- Holds a safety scanner at the corner of a mobile robot, above a steel shelf.
- Datum: a point on the shelf's top face; x points outward to the corner.
- Shelf: two M5 threads at x = 9, y = ±14.
- Scanner: 0.25 kg, base 60 x 60 mm, its middle at x = 61 and its underside 50 mm above the shelf. Two M4 threads in the base at x = 61, y = ±16.
- The scanner's plugs reach back to x = 21, and the M5 screws are driven from straight above.
- Load: a hand leaning on the scanner, 100 N downward. The scan plane must stay level afterwards.
- 200 a year, indoors.

A Z-shaped strip bridges the 50 mm step with two bends and no weld. It is 4 mm S235, laser-cut, bent and powder coated.

The upright stands at x = 26 to 30. Behind it, toward x = 0, the foot lies open, so a driver reaches the M5 screws past the scanner's plugs. The upper flange runs on to x = 87 and supports nearly the whole length of the scanner's base.

A 100 N push acts 52 mm from the foot's screws, which makes 5.2 N m. Across the two holes 37 mm of the 48 mm width is left, and the stress is 5,200 / 99 = 53 MPa. That is far below yield, so the scanner springs back level. The bends have a 4 mm inside radius, equal to the thickness.

CAD program (CadQuery, mm):

```python
"""Lidar bracket."""

import cadquery as cq

LIDAR_OUT = 61
LIDAR_Z = 170
SHELF_T = 10
SPRUNG_H = 110
SHELF_TOP = SPRUNG_H + SHELF_T
LIDAR_FOOT, LIDAR_SCREWS, BRACKET_T = [(9, -14), (9, 14)], [(0, -16), (0, 16)], 4
CLEAR = {3: 3.4, 4: 4.5, 5: 5.5, 6: 6.6, 8: 9, 10: 11, 12: 13}


t, rise, web = BRACKET_T, LIDAR_Z - SHELF_TOP, 26
bracket = (
    cq.Workplane("XZ")
    .polyline([(0, 0), (web + t, 0), (web + t, rise - t), (LIDAR_OUT + 26, rise - t), (LIDAR_OUT + 26, rise), (web, rise), (web, t), (0, t)])
    .close()
    .extrude(24, both=True)
)
for (x, z), r in (((web + t, 0), 2 * t), ((web, rise), 2 * t), ((web, t), t), ((web + t, rise - t), t)):
    bracket = bracket.edges("|Y").edges(cq.selectors.NearestToPointSelector((x, 0, z))).fillet(r)

foot_holes = cq.Workplane("XY").pushPoints(LIDAR_FOOT).circle(CLEAR[5] / 2).extrude(t)
lidar_holes = (
    cq.Workplane("XY", origin=(LIDAR_OUT, 0, rise))
    .pushPoints(LIDAR_SCREWS)
    .circle(CLEAR[4] / 2)
    .extrude(-t)
)

result = bracket.cut(foot_holes).cut(lidar_holes)
```
